The carriage of a robot track stands well above its rails, to leave room for cables beneath. Six of these parts carry it, one on each runner block.

- From the block's top to the plate's seat: 143.5 mm.
- Block: 100 mm wide, 112 mm long, with M10 threads on 62 mm along and 82 mm across. One long side is its ground reference and must locate the part.
- M10 screws come down from the plate, through the part, into the block.
- Two 10 mm dowels from the plate, 120 mm apart along the rail, locate some of the parts.
- Load: about 8 kN down on each.
- On some, an end face meets a 64 mm buffer, or takes an M12 screw, centred 77 mm above the block. The buffer pushes with up to 7.3 kN.
- 360 a year; all six alike, to keep one part in stock.

Height is fixed and the load is small for such a block: 8 kN on the runner block's top is roughly 1 MPa. Aluminium 6061-T6 is ample, and it keeps six large lumps light on a carriage that must accelerate.

I saw them from flat bar and mill both ends to height. On the lower end a lip 6 mm deep and 5 mm wide is left standing along one side. It bears on the block's reference side, so the part lines up without measuring.

The length of 150 mm leaves room for the two dowel holes outside the screws. They are reamed 16 mm deep in the top. The four screw holes are 13 mm for M10, because a drill wanders over 143 mm of depth. One end has an M12 thread at buffer height. The plain end, 110 mm wide, covers the whole buffer. Every riser gets every hole, so any one fits anywhere.

CAD program (CadQuery, mm):

```python
"""Riser."""

import cadquery as cq

PITCH = {3: 0.5, 4: 0.7, 5: 0.8, 6: 1, 8: 1.25, 10: 1.5, 12: 1.75, 16: 2, 20: 2.5}
LEAD_IN = 0.8
BEAM_TOP = 805
BUFFER_Z = 955
SEAT_H = 25
RAIL_Z = BEAM_TOP + SEAT_H
BLOCK_W = 100
BLOCK_H = 48
BLOCK_BOLTS = (62, 82)
PLATE_Z = 1020
PLATE_SEAT = 1.5  # depth of the level seat that is milled in the plate's underside for each riser
RISER_LONG = 150
RISER_W = 110
RISER_LIP, RISER_DOWELS = 6, 120  # the lip bears on the runner block's reference side; only the three risers on one rail are dowelled
RISER_H = PLATE_Z + PLATE_SEAT - RAIL_Z - BLOCK_H


def turned(profile):
    """Revolves corners (r, z) about the Z axis."""
    return cq.Workplane("XZ").polyline(profile).close().revolve(360, (0, 0, 0), (0, 1, 0))


def reamed_hole(d, depth):
    """The cutter of a reamed hole with a lead-in, going down from the origin."""
    r = d / 2
    return turned([(0, 1), (r + LEAD_IN + 1, 1), (r, -LEAD_IN), (r, -depth), (0, -depth - 0.6 * r)])


def tapped_hole(d, depth):
    """The cutter of a tapped hole with its core drilled deeper, going down from the origin."""
    r = d / 2
    core = r - PITCH[d] / 2
    deep = depth + 3 * PITCH[d]
    return turned([(0, 1), (r, 1), (r, -depth), (core, -depth), (core, -deep), (0, -deep - 0.6 * core)])


# block with the lip beside the block seat
riser = (
    cq.Workplane("YZ")
    .polyline([
        (-RISER_W / 2, -RISER_LIP),
        (-BLOCK_W / 2, -RISER_LIP),
        (-BLOCK_W / 2, 0),
        (RISER_W / 2, 0),
        (RISER_W / 2, RISER_H),
        (-RISER_W / 2, RISER_H),
    ])
    .close()
    .extrude(RISER_LONG / 2, both=True)
)

# bolts
riser = riser.cut(cq.Workplane("XY").rarray(*BLOCK_BOLTS, 2, 2).circle(13 / 2).extrude(RISER_H + 1))

# dowels
dowel_hole = reamed_hole(10, 16)
for x in (-RISER_DOWELS / 2, RISER_DOWELS / 2):
    riser = riser.cut(dowel_hole.translate((x, 0, RISER_H)))

# striker screw
riser = riser.cut(
    tapped_hole(12, 26)
    .rotate((0, 0, 0), (0, 1, 0), -90)
    .translate((-RISER_LONG / 2, 0, BUFFER_Z - RAIL_Z - BLOCK_H))
)

result = riser
```
